At the tip of a welding robot's wrist a strain wave reducer bolts onto the wrist body, and its bare steel case needs covering against spatter. Heights are from the front of the reducer's flange. The flange is 79 mm across and 4 thick, with six 3.4 mm holes on a 71 circle over M3 threads, 9 deep, in the wrist body. In front of it the case is 62.96 across and 22 high, and a turning output of 50 mm stands 2 further out. The wrist has to stay as slim as the flange. The joint peaks at 34 N m, which the flange's clamping must hold. 400 a year.

The flange needs six screws anyway, so one set can clamp both: the cap is a thick ring that the screws pass through, and it presses the flange onto the wrist. That saves a separate fixing, for which a 79 mm outside leaves no room.

It is turned from 6061 tube, 79 outside, 63 inside and 22 long, level with the case and clear of the turning output. The wall is 8 mm. The 6.2 mm counterbores on the 71 circle leave 0.9 mm on each side, thin but unloaded, because the heads bear on the floor 3.5 mm down.

M3 x 30 screws then pass 18.5 mm of cap and 4 of flange, and have 7.5 in the wrist. At 34 N m each holds 34 / 0.0355 / 6 = 160 N by friction. The outside is painted.

The part in CadQuery (millimetres):

```python
"""Nose cap."""

import cadquery as cq

CLEAR = {3: 3.4, 4: 4.5, 5: 5.5, 6: 6.6, 8: 9, 10: 11}
COUNTERBORE = {3: 6.2, 4: 8, 5: 10, 6: 11, 8: 15, 10: 18}

WAVE_FLANGE_D = 79
WAVE_CIRCLE = 71
WAVE_BODY_D = 63
WRIST_NOSE_D = WAVE_FLANGE_D
NOSE_CAP_LONG, NOSE_CAP_SINK = 22, 3.5

cap = (
    cq.Workplane("XY")
    .circle(WRIST_NOSE_D / 2)
    .circle(WAVE_BODY_D / 2)
    .extrude(NOSE_CAP_LONG)
    .faces("<Z").edges().chamfer(0.5)
    .faces(">Z").edges(cq.selectors.RadiusNthSelector(-1)).chamfer(0.4)
    .faces(">Z").edges(cq.selectors.RadiusNthSelector(0)).chamfer(0.3)
    .faces(">Z").workplane(origin=(0, 0, 0))
    .polarArray(WAVE_CIRCLE / 2, 0, 360, 6)
    .cboreHole(CLEAR[3], COUNTERBORE[3], NOSE_CAP_SINK)
)

result = cap
```
